Two links from a torsion shaft keep the ends of a press brake's ram level. The ram is an upright plate, 35 mm thick and up to 1,090 mm high. This part joins the links' two lugs to its back. Measure from the ram's middle, its back face and its lower edge.

- The lugs stand 800 mm to either side, on a level face at height 110. Each has two M16 threads from below, 29.6 and 115.6 mm behind the ram, and a foot that reaches 133 mm back.
- Beside each lug two upright gussets, 20 mm thick and centred 62 mm to either side of it, also stand on this face.
- Guide blocks on the ram's back begin 900 mm from the middle.
- Each link pulls or pushes with up to 10 kN, upright and 72.6 mm behind the ram.
- The ram plate should gain stiffness fore and aft.
- 200 a year.

One shelf along the ram's back carries both lugs and stiffens the plate as well. It is 20 mm S355, laser cut to 1,764 x 140 mm and welded on edge to the ram.

The length follows from its neighbours. The outermost gussets end 872 mm from the middle and the guide blocks start at 900, so the rib ends at 882, with 10 mm for the gusset's seam and 18 mm of air.

The 140 mm width carries the whole foot of each lug. Fore and aft the rib alone has 20 x 140³ / 12 = 4.6 million mm⁴, more than the ram plate's 1,090 x 35³ / 12 = 3.9 million.

Between two gussets 104 mm are free. Taken as a simple beam, with 105 mm of width left beside the holes, the rib carries 10,000 x 104 / 4 / (105 x 20² / 6) = 37 N/mm². The four 17.5 mm holes are drilled after welding, so that shrinkage doesn't shift the lugs.

CAD program (CadQuery, mm):

```python
"""Ram rib. Origin in the ram's middle, 14 mm in front of its back face and 90 mm above its lower edge, level with the rib's underside; +y points to the rear."""

import math
import cadquery as cq

STROKE = 120
RAM_RISE = 90
PLATE_BACK = 14
RIB_HALF = 882
RIB_W = 140
RIB_T = 20
TORSION_Y = 370
LEVER_X = 800
LEVER_L = 285
LUG_BOLT = 43
LEVER_DROP = RAM_RISE - STROKE / 2  # the levers lie level at half stroke
LINK_Y = TORSION_Y - math.sqrt(LEVER_L**2 - LEVER_DROP**2)
CLEAR = {3: 3.4, 4: 4.5, 5: 5.5, 6: 6.6, 8: 9, 10: 11, 12: 13.5, 16: 17.5, 20: 22}

rib = (
    cq.Workplane("XY", origin=(0, PLATE_BACK + RIB_W / 2, 0))
    .rect(2 * RIB_HALF, RIB_W)
    .extrude(RIB_T)
)

bolt_holes = (
    cq.Workplane("XY", origin=(0, LINK_Y, 0))
    .rarray(2 * LEVER_X, 2 * LUG_BOLT, 2, 2)
    .circle(CLEAR[16] / 2)
    .extrude(RIB_T)
)

result = rib.cut(bolt_holes)
```
